The battery of a camera airplane must move fore and aft to balance cameras of different weight. This tray carries it and slides in through the nose hatch. y runs aft from the nose, in mm.

- Battery: 105 long, 34 wide, 168 g, held by a strap 20 wide and 1.2 thick that passes under the tray. 10 N in a 6 g turn.
- Battery centre settable from y 82 to y 254, in equal steps of at most 45.
- At each of these positions a hook-and-loop pad on the tray, 20 long, 30 wide and 2 thick, keeps the battery from sliding.
- Supports below: beds 19 long at y 60.5 and 146.5, each with an M3 thread in its middle; ribs 6 wide at y 189.5, 232.5 and 275.5.
- Side cheeks 38.6 apart at the beds.
- Rear pocket: mouth at y 314.5, 22.6 wide, 11.5 deep, 1.7 high above the supports' level.
- One M3 thumb screw locks it, in whichever thread is free.
- 5,000 a year.

The range of 172 mm divides into four steps of 43 mm, so there are five stations. At each, a notch 23 mm long on both sides lets the 20 mm strap wrap round a waist of 33.6 mm, slightly narrower than the battery. The strap then pulls straight down and can't creep along the tray. The stations fall between the ribs, so the strap has room below.

The tray is 1.5 mm plywood, because the rear pocket is only 1.7 mm high. It is laser-cut: a flat outline with holes needs no tool. The body is 38 mm wide, from y 52 to 314, and a tab 22 mm wide runs on for 11 mm, 10.5 mm of it in the pocket. Two 3.4 mm holes match the threads.

Openings between stations save mass. The worst one lies midway between the two beds, where 20 mm of width remains: 10 N x 67 mm / 4 / 7.5 mm³ = 22 MPa, even without the battery's own stiffness. Birch plywood bears about 60 MPa along its face grain but only about 10 MPa across it, so the tray is cut from birch with the face grain along y.

The model, in CadQuery:

```python
"""Tray. Carries the battery at any of its stations"""

import cadquery as cq

THIN_PLY = 1.5
TRAY_W = 38
TRAY_Y = (52, 314)
TRAY_TAB = (22, 11)
STATION_PITCH = 43
STATIONS = [82 + k * STATION_PITCH for k in range(5)]  # each has a pad, and notches for the strap
LOCK_Y = [STATIONS[k] - STATION_PITCH / 2 for k in (0, 2)]  # the screw takes the one that the battery leaves free
RIB_Y = [y + STATION_PITCH / 2 for y in STATIONS[2:]]
BATTERY = (34, 105, 25)
STRAP_W = 20


def rounded_rect(width, height, radius):
    return cq.Sketch().rect(width, height).vertices().fillet(radius)


notch_x = (BATTERY[0] - 0.4 + 8) / 2

tray = (
    cq.Workplane("XY")
    .pushPoints([(0, sum(TRAY_Y) / 2)])
    .placeSketch(rounded_rect(TRAY_W, TRAY_Y[1] - TRAY_Y[0], 4))
    .extrude(THIN_PLY)
    .pushPoints([(0, TRAY_Y[1])])
    .placeSketch(rounded_rect(TRAY_TAB[0], 2 * TRAY_TAB[1], 4))
    .extrude(THIN_PLY)
    .pushPoints([(x, y) for y in STATIONS for x in (-notch_x, notch_x)])
    .placeSketch(rounded_rect(8, STRAP_W + 3, 1))
    .cutBlind(THIN_PLY)
    .pushPoints([(0, y) for y in LOCK_Y])
    .circle(1.7)
    .cutBlind(THIN_PLY)
    .pushPoints([(0, y + STATION_PITCH / 2) for y in STATIONS[:-1] if y + STATION_PITCH / 2 not in LOCK_Y])
    .placeSketch(rounded_rect(18, 18, 6))
    .cutBlind(THIN_PLY)
    .pushPoints([(0, (RIB_Y[-1] + TRAY_Y[1]) / 2)])
    .placeSketch(rounded_rect(16, 26, 6))
    .cutBlind(THIN_PLY)
)

result = tray
```
